A table clock with moving segments needs a clear front that keeps dust and fingers out. It stands in a groove running round an aluminium frame. Measured from the frame's 500 x 207 mm outline, the bead on the groove's floor lies 2.3 mm in on all sides, with corners of about 28 mm radius. The groove is 2.4 mm wide and starts 1.3 mm behind the front. Its front lip reaches 10 mm in from the outline, its rear rib 6.3 mm.

Moving parts come within 5.4 mm of the front. A 1.5 mm foam strip on the top edge must be squeezed to 1 mm to press the pane down. Rooms run from 5 to 40 °C, the pane must lift out upward for repairs, and it may weigh 280 g. We need 2,000 a year.

Clear extruded acrylic, 2 mm thick, fits the groove with 0.4 mm of play and weighs 235 g. Glass of that thickness would weigh about 490 g and could shatter in a public room. The acrylic must be extruded, which keeps its thickness within 0.2 mm; cast sheet may be 0.6 mm too thick and then jams in the groove. A laser cuts the outline in one pass, leaves a clear edge and needs no tool.

The pane is 493.8 x 201.4 mm with 27.7 mm corners. That leaves 0.8 mm at each end and 1 mm at the top, where the foam goes. Acrylic outgrows aluminium by about 0.05 mm per metre and degree, so 20 degrees of warming takes 0.5 mm of the 1.6 mm in the length. Pushed fully to one end, the pane still overlaps the rear rib by 2.4 mm at the other.

Its weak point is bending. A press in the middle moves it about 0.27 mm per newton, so some 6 N uses up the 1.7 mm left behind it when it rests against the rear rib. A harder press while the digits change can block a flap; the controller then cuts the servos' power. The instructions must tell the user to unplug the clock before wiping the pane.

The model, in FreeCAD:

```python
"""Pane. The origin is the middle of the frame's outline, on the pane's rear face; y is up, z toward the viewer."""

import FreeCAD as App
import Part
from FreeCAD import Vector

LENGTH = 500
HEIGHT = 207
CORNER_R = 30
PROUD = 0.3  # the frame's corners stand out so far from its straight rails, at the sides and in front
WALL = 1.6
RAIL_R = 0.4
SHEET, SHEET_MARGIN = 2, PROUD + WALL + RAIL_R
SHEET_ROOM, HEAD_ROOM = 0.8, 1  # at each end; at the top
SHEET_L, SHEET_H, SHEET_R = LENGTH - 2 * SHEET_MARGIN, HEIGHT - 2 * SHEET_MARGIN, CORNER_R - SHEET_MARGIN

pane = Part.makeBox(
    SHEET_L - 2 * SHEET_ROOM,
    SHEET_H - HEAD_ROOM,
    SHEET,
    Vector(-SHEET_L / 2 + SHEET_ROOM, -SHEET_H / 2, 0),
)
corners = [e for e in pane.Edges if e.BoundBox.ZLength > SHEET / 2]
pane = pane.makeFillet(SHEET_R, corners)

result = pane
Part.show(result)
```
